A TV stand's floor board would bend under its two inner uprights, so a support is needed below each, carrying about 300 N to the floor. The floor board's underside is 78 mm above the floor and has a cam bolt at the support's centre, with a dowel 32 mm in front of it and another 32 mm behind; below comes a pad, 14 mm across and 3 mm high, fixed with one screw. It's out of sight, gets bumped when the stand is pushed about, and is needed 40,000 times a year.

An offcut-sized piece of the carcass board does this: 15 mm melamine-faced MDF, 100 mm long and 75 high. With the 3 mm pad that fills the 78 mm.

The length follows from the dowels. At 32 mm from the centre they leave 18 mm to each end, three times their own thickness. The cam between them pulls the foot up tight, and the dowels stop it from turning when the stand is pushed.

Pressure is highest where the pad meets the lower edge: 300 N on about 144 mm², or 2 MPa, which MDF bears. A 2.1 mm pilot in the lower edge takes the pad's screw. The edges stay bare, as nobody sees them.

CAD program (OpenSCAD, mm):

```openscad
// Centre foot.

$fn = 96;

BOARD = 15;  // every board is MDF that is bought with melamine faces
PLINTH_H = 75;
FOOT_L = 100;  // centre feet under the dividers
GLIDE_H = 3;
GLIDE_SINK = 0.6;  // keeps each glide's screw clear of the floor
// the standard bore for a 15 mm cam and a 24 mm bolt
CAM_D = 15;
CAM_DEPTH = 12;
CAM_EDGE = 24;
BOLT_BORE = 8;
DOWEL_D = 6;
DOWEL_L = 30;
DOWEL_IN_FACE = 9;
DOWEL_AIR = 1;
SMALL_SCREW = [3, 20];
GRID = 32;  // from a cam to its dowel

eps = 0.01;

// Hole of diameter d that goes down from the foot's top edge.
module top_hole(d, depth) {
    translate([0, 0, PLINTH_H / 2 - depth])
        cylinder(d = d, h = depth + eps);
}

module foot() {
    difference() {
        cube([BOARD, FOOT_L, PLINTH_H], center = true);

        // Holes in a board's edge, and the cam's bore in its face.
        translate([BOARD / 2 - CAM_DEPTH, 0, PLINTH_H / 2 - CAM_EDGE])
            rotate([0, 90, 0])
                cylinder(d = CAM_D, h = CAM_DEPTH + eps);
        top_hole(BOLT_BORE, CAM_EDGE - CAM_D / 4);
        for (y = [-GRID, GRID])
            translate([0, y, 0])
                top_hole(DOWEL_D, DOWEL_L - DOWEL_IN_FACE + DOWEL_AIR);

        // Pilot hole for the glide's wood screw, whose head lies below the foot.
        translate([0, 0, -PLINTH_H / 2 - (GLIDE_H - GLIDE_SINK)])
            cylinder(d = 0.7 * SMALL_SCREW[0], h = SMALL_SCREW[1]);
    }
}

foot();
```
